Four of these pins tie together the two side plates of a circuit breaker's mechanism. Two also serve as pivots for latching levers.

- The plates' inner faces stand 27.6 mm apart. Each plate is 1.2 mm thick, with a 3.0 mm hole for the pin.
- Levers, spacers and insulating sleeves with 4.0 mm bores go over the pin between the plates. The levers must turn freely on it.
- Worst load: 280 N across the middle of the span, from a lever 2 mm wide, each time the operating springs snap over.
- Outside each plate, the next part is 0.9 mm away.
- Once assembled, the joint is permanent and must keep the plates at their distance.
- Greased, indoors, for thousands of operations.
- 800,000 a year.

A shoulder sets the distance: the body is 27.6 mm long, and a tenon at each end passes through its plate and is riveted over. The pin is made with plain tenons, 2.9 mm across and 2.4 mm long; riveting swells them to fill the 3 mm holes and forms the heads. No nuts are needed, and nothing can work loose.

The body is 3.9 mm in diameter, 0.1 mm under the bores. Treated as simply supported, it sees 280 × 27.6/4 = 1,930 N mm. Divided by a section modulus of 5.8 mm³, that is about 330 MPa, too much for plain mild steel but moderate for heat-treated 16MnCr5. Case-hardening also gives the levers a hard face to turn on. It hardens the tenons too, so these are induction-annealed afterwards to make them soft enough to be riveted.

The finished heads are 4.4 mm across and 0.5 mm high, which leaves 0.4 mm to the next part.

Cold heading suits a simple stepped pin at 800,000 a year. A phosphate coat holds the grease.

The part in OpenSCAD (millimetres):

```openscad
// Frame pin, drawn as riveted in place; it is made with plain tenons and no heads.

$fn = 96;

BOTH = [-1, 1];
CHEEK_T = 1.2;
CHEEK_X = 13.8;
PIN_D = 3.9;
TENON = 3;
PIN_HEAD = [0.7, 0.5];

half = CHEEK_X;
sheet = CHEEK_T;
head = TENON + 2 * PIN_HEAD[0];
high = PIN_HEAD[1];

module pin() {
    cylinder(d = PIN_D, h = 2 * half, center = true);

    // The tenon runs through the pin and ends inside both heads.
    cylinder(d = TENON, h = 2 * (half + sheet) + high, center = true);

    for (s = BOTH)
        translate([0, 0, s * (half + sheet + high / 2)])
            cylinder(d = head, h = high, center = true);
}

pin();
```
